- Job: carries the torque into a micro servo's output gear, the last reduction but one.
- Datum: underside of this gear on its axis, z up, mm.
- Runs on a fixed, ground Ø1 pin, standing on another gear's end, Ø2.58.
- Input: 10-tooth pinion, module 0.25, shift 0.45, 5.8 away, z −0.25 to 2.05; reduction 36:10, backlash 0.025.
- Output: 28-tooth wheel, module 0.3, same axis as the input, z 2.05 to 5.45; reduction 28:10, for a pinion shift of 0.3, backlash 0.03.
- Case: ceiling at z 6.05, where 0.15 of end float is wanted; above z 3.25 the room narrows to Ø4.3. Side walls are 5 from the axis.
- A wheel turns 0.25 below its underside.
- Stall torque 0.05 N m, a third of that in work; 260 rpm; greased, sometimes damp.
- Yearly need: 500,000.

The pinion is the hard-worked end: 0.05 N m at 1.53 mm is 33 N at stall. I choose acetal, which keeps its strength in damp air, and mould wheel and pinion together so that no joint carries the torque.

The pinion has ten teeth, 3.74 mm over the tips, so it clears the narrow room by about 0.3 mm a side. Some 0.73 mm of rim is left between its roots and the 1.03 mm bore. I estimate 55 MPa at the roots at stall, against a yield of 65, still to be tested.

The wheel is 9.4 mm across with a 1.8 mm face. A plain collar tops the pinion and ends at z 5.9, so a smooth ring, not tooth ends, meets the ceiling. At 2.4 mm it is just inside the 2.49 mm root circle.

Three gate wells, 0.4 mm deep, lie under the wheel outside the ring it stands on. A torn gate there clears the wheel below.

CAD program (CadQuery, mm):

```python
"""Third gear. A plain collar over its pinion takes the end thrust under the hood."""

import math
import cadquery as cq

HIGH_SEAM = 14.6
WALL = 1.1
SHAFT_GAP = 5.8
MOTOR_GAP = 5.7
HOOD_TOP = 24.1
HOOD_UNDER = HOOD_TOP - WALL
PRESSURE_ANGLE = 20
STAGES = [
    (0.175, MOTOR_GAP, 0.045, 11, 0.55, 2.42, 55, 9.1, 9.6, 0.7),  # motor to first gear, dry as moulded, with room for nylon to swell
    (0.18, SHAFT_GAP, 0.02, 12, 0.35, 2.58, 52, 9.14, 9.68, 0.9),  # first to second gear
    (0.25, SHAFT_GAP, 0.025, 10, 0.45, 3.12, 36, 8.66, 9.4, 1.8),  # second to third gear
    (0.3, SHAFT_GAP, 0.03, 10, 0.3, 3.74, 28, 8.05, 9.03, 3.4),  # third gear to output
]
MODULE, CENTRES, BACKLASH, PINION_TEETH, SHIFT, PINION_D, WHEEL_TEETH, FORM_D, WHEEL_D, FACE = zip(*STAGES)
WHEEL_GAP, END_FLOAT = (0.2, 0.3, 0.25, 0.25), 0.15  # under each wheel; over the gears of each shaft
WHEEL_Z = [HIGH_SEAM + sum(WHEEL_GAP[:k + 1]) + sum(FACE[:k]) for k in range(4)]
TEETH_TOP = [WHEEL_Z[2], WHEEL_Z[3], WHEEL_Z[3] + FACE[3]]
THRUST_COLLAR_D = 2.4
SHAFT_D, LEAD_IN = 1, 0.15
RUN = 0.03
GEAR_BORE = SHAFT_D + RUN
GATES, GATE_R, GATE_WELL_D, GATE_MOUTH_D = 3, 2.2, 1.1, 1.4  # wells that sink the gate marks under each wheel
GATE_WELL = (0.3, 0.35, 0.4, 0.4)  # their depth in each wheel: a torn gate clears what lies beneath it


def level(z):
    return cq.Workplane("XY", origin=(0, 0, z))


def polar(radius, degrees):
    return radius * math.cos(math.radians(degrees)), radius * math.sin(math.radians(degrees))


def involute(angle):
    return math.tan(angle) - angle


def base_radius(stage, teeth):
    return MODULE[stage] * teeth / 2 * math.cos(math.radians(PRESSURE_ANGLE))


def gear_outline(z, stage, teeth, shift, form_r, tip_r):
    """Involute flanks from the form circle to the tip, joined by tangent arcs; the first tooth points along +x."""
    pressure, base_r, step = math.radians(PRESSURE_ANGLE), base_radius(stage, teeth), 2 * math.pi / teeth
    half_tooth = (math.pi / 2 + 2 * shift * math.tan(pressure) - BACKLASH[stage] / 2 / MODULE[stage]) / teeth + involute(pressure)
    foot, tip = (math.acos(base_r / radius) for radius in (form_r, tip_r))
    flank = [(base_r / math.cos(a), half_tooth - involute(a)) for a in (foot + (tip - foot) * k / 7 for k in range(8))]
    centre = foot + step / 2 - flank[0][1]
    root_r = base_r * (1 / math.cos(centre) - math.tan(centre) + math.tan(foot))

    def point(radius, angle):
        return polar(radius, math.degrees(angle))

    outline = level(z).moveTo(*point(form_r, -flank[0][1]))
    for middle in (k * step for k in range(teeth)):
        rising = [point(r, middle - half) for r, half in flank]
        falling = [point(r, middle + half) for r, half in reversed(flank)]
        outline = (
            outline.spline(rising[1:], includeCurrent=True)
            .threePointArc(point(tip_r, middle), falling[0])
            .spline(falling[1:], includeCurrent=True)
            .threePointArc(point(root_r, middle + step / 2), point(form_r, middle + step - flank[0][1]))
        )
    return outline.close()


def pinion_outline(z, stage):
    """A pinion's flanks reach down to its base circle."""
    teeth = PINION_TEETH[stage]
    return gear_outline(z, stage, teeth, SHIFT[stage], base_radius(stage, teeth), PINION_D[stage] / 2)


def wheel_outline(z, stage):
    """The wheel's shift makes up the centre distance."""
    teeth, pressure = PINION_TEETH[stage] + WHEEL_TEETH[stage], math.radians(PRESSURE_ANGLE)
    working = math.acos(base_radius(stage, teeth) / CENTRES[stage])
    both = teeth * (involute(working) - involute(pressure)) / (2 * math.tan(pressure))
    return gear_outline(z, stage, WHEEL_TEETH[stage], both - SHIFT[stage], FORM_D[stage] / 2, WHEEL_D[stage] / 2)


def gate_wells(stage):
    well = cq.Solid.makeCone(GATE_MOUTH_D / 2, GATE_WELL_D / 2, GATE_WELL[stage])
    return level(0).polarArray(GATE_R, 0, 360, GATES).eachpoint(lambda place: well.moved(place))


def compound_gear(stage):
    """The wheel of one stage under the pinion of the next, without the collar."""
    height = TEETH_TOP[stage] - WHEEL_Z[stage]
    lead_in = cq.Solid.makeCone(GEAR_BORE / 2 + LEAD_IN / 2, GEAR_BORE / 2, LEAD_IN)
    return (
        wheel_outline(0, stage).extrude(FACE[stage])
        .union(pinion_outline(FACE[stage], stage + 1).extrude(height - FACE[stage]))
        .cut(level(0).circle(GEAR_BORE / 2).extrude(height))
        .cut(cq.Workplane(obj=lead_in))
        .cut(gate_wells(stage))
    )


collar = (
    level(TEETH_TOP[2] - WHEEL_Z[2])
    .circle(THRUST_COLLAR_D / 2)
    .circle(GEAR_BORE / 2)
    .extrude(HOOD_UNDER - END_FLOAT - TEETH_TOP[2])
)

result = compound_gear(2).union(collar)
```
